A geared stepper motor stands on a small vertical lift and turns its screw. Design the piece that joins the two shafts inside the motor's mount. Heights count from the mount's foot.

- Screw end: 10 mm, with a flat 0.5 mm deep, ending at height 34. Below height 10 it is thicker and carries a nut up to height 6.
- Motor shaft: 10 mm with a like flat, coming down to height 38. The gearbox's 39.9 mm spigot sits in the mount's 40 mm bore. Nothing centres the mount itself: four M4 screws in 4.5 mm holes hold its foot, so the shafts can stand 0.3 mm off each other.
- Torque: at most 6 N·m, in both directions, at 30 rpm. The screw's bearings take all the thrust.
- Room: a 40 mm bore. Two opposite windows 26 mm wide, from height 14 to 60, are the only ways in for a key once the motor is on.
- Dry room air.
- Yearly need: 20.

The shafts are equally thick and slow, so a rigid sleeve is enough, provided that they are centred on each other. The mount alone can leave them 0.3 mm off, which would bend both shafts at every turn. So the screws in the mount's foot stay loose until the sleeve is fixed on both shafts, and are tightened last. It is turned from 304 bar, and one 10 mm bore is reamed right through, which keeps both shafts on one axis.

- **Length:** 40 mm, from height 14 to 54. That covers 20 mm of the screw's end and 16 mm of the motor's shaft, and leaves 8 mm over the nut.
- **Diameter:** 22 mm gives a 6 mm wall. An M4 x 5 set screw on the flat then sits 1.5 mm below the surface, so nothing sticks out as it turns. Torsion in the sleeve is only about 3 MPa.
- **Set screws:** one for each shaft, 7 mm from either end of the sleeve. They lie at heights 21 and 47, both inside the windows' height, and on the same side, so one position of the screw gives access to both.

Whether one set screw on a flat holds the full 6 N·m has to be tested. 304 needs no coating in dry air.

CAD program (FreeCAD, mm):

```python
"""Lift coupling. z = 0 is the sleeve's lower end, at height 14 over the mount's foot."""

import FreeCAD as App
import Part
from FreeCAD import Vector

COUPLING_D = 22
COUPLING_SCREWS = (7, 33)


def turned(profile):
    """A profile of (diameter, z) revolved about z; a third figure chamfers that corner."""
    points, outline = [Vector(d / 2, 0, z) for d, z, *_ in profile], []
    for before, corner, after, (_, _, *bevel) in zip(points[-1:] + points, points, points[1:] + points, profile):
        if bevel:
            outline += [corner + (other - corner).normalize() * bevel[0] for other in (before, after)]
        else:
            outline.append(corner)
    half = Part.Face(Part.makePolygon(outline + outline[:1]))
    return half.revolve(Vector(0, 0, 0), Vector(0, 0, 1), 360)


coupling = turned([(10, 0, 0.3), (COUPLING_D, 0, 0.5), (COUPLING_D, 40, 0.5), (10, 40, 0.3)])
for z in COUPLING_SCREWS:
    # from 1 mm outside the wall to the middle of the bore
    coupling = coupling.cut(Part.makeCylinder(4 / 2, COUPLING_D / 2 + 1, Vector(-COUPLING_D / 2 - 1, 0, z), Vector(1, 0, 0)))

result = coupling
Part.show(result)
```
